We need a round cover for the hub where a robot's lower arm is screwed to its shoulder reducer. It keeps dirt and fingers off the screws, and a fitter takes it off to drain grease.

Take z = 0 on the hub's outer face, positive outward. The hub has a bored seat of 148 mm, 13 mm deep, in a flat face of 184 mm. On the seat's floor stand twelve screw heads on a 120 mm circle, 16 mm in diameter and 10 mm high. Two M5 x 20 screws with dog points, 3.5 mm in diameter, come in radially through the hub at z = -6. Their tips reach a radius of 72 mm.

The cap carries no load but its own weight and an occasional knock. It turns with the arm into any position. A screwdriver must be able to lift it off. Yearly need: 300.

A spigot of 147.9 mm slides into the 148 mm seat by hand. It is 12 mm long and so ends 1 mm above the seat's floor.

The screw heads reach a diameter of 120 + 16 = 136 mm. The cap is hollowed to 138 mm, which clears them by 1 mm all round and leaves the spigot a wall of about 5 mm. A groove 4 mm wide and 2 mm deep, centred on z = -6, takes the dog points and holds the cap at any angle. Under the groove 3 mm of wall remain.

The cap rests on the hub with a shoulder of 160 mm. Its rim of 168 mm starts 2 mm higher, and that gap takes the screwdriver. The closed end is 3 mm thick and stands 12 mm proud of the hub.

I turn it from a sawn disc of aluminium 6061-T6, hollow side first, so that spigot, groove and hollow run true in one chucking. It is then painted, with the spigot and its groove masked: a coat of 0.06 mm a side would add 0.12 mm to the diameter, more than the 0.1 mm of play, and the cap would no longer slide in.

The part in CadQuery (millimetres):

```python
"""Shoulder cap."""

import cadquery as cq

HUB_CONE_X, HUB_CONE_RISE = -156, 30
SHOULDER_CAP_D, SHOULDER_CAP_X, SHOULDER_CAP_SEAT = 168, -198, 148
CAP_PLAY, CAP_SHEET, PRY_GAP = 0.1, 3, 2  # the hub caps slide in, and a screwdriver goes under the rim
CAP_PROUD = HUB_CONE_X - HUB_CONE_RISE - SHOULDER_CAP_X
CAP_START = -12
CAP_EDGE = 1
CAP_SCREW_Z = -6
CAP_GROOVE_SIZE = (4, 2)
SHOULDER_CAP_GROOVE = (
    SHOULDER_CAP_SEAT - 2 * CAP_GROOVE_SIZE[1],
    CAP_SCREW_Z - CAP_GROOVE_SIZE[0] / 2,
    CAP_SCREW_Z + CAP_GROOVE_SIZE[0] / 2,
)  # diameter, from, to

spigot_r = (SHOULDER_CAP_SEAT - CAP_PLAY) / 2
step_r = (SHOULDER_CAP_D - 8) / 2
rim_r = SHOULDER_CAP_D / 2
bore_r = (SHOULDER_CAP_SEAT - 10) / 2
step_edge = PRY_GAP / 4

# (r, z) along the outside, then back through the bore
section = [
    (spigot_r - CAP_EDGE, CAP_START),
    (spigot_r, CAP_START + CAP_EDGE),
    (spigot_r, 0),
    (step_r - step_edge, 0),
    (step_r, step_edge),
    (step_r, PRY_GAP),
    (rim_r - CAP_EDGE, PRY_GAP),
    (rim_r, PRY_GAP + CAP_EDGE),
    (rim_r, CAP_PROUD - CAP_EDGE),
    (rim_r - CAP_EDGE, CAP_PROUD),
    (0, CAP_PROUD),
    (0, CAP_PROUD - CAP_SHEET),
    (bore_r, CAP_PROUD - CAP_SHEET),
    (bore_r, CAP_START + CAP_EDGE),
    (bore_r + CAP_EDGE, CAP_START),
]

cap = cq.Workplane("XZ").polyline(section).close().revolve(360, (0, 0, 0), (0, 1, 0))

groove_d, groove_start, groove_end = SHOULDER_CAP_GROOVE
groove = (
    cq.Workplane("XY", origin=(0, 0, groove_start))
    .circle(groove_d / 2 + 5)
    .circle(groove_d / 2)
    .extrude(groove_end - groove_start)
)

result = cap.cut(groove)
```
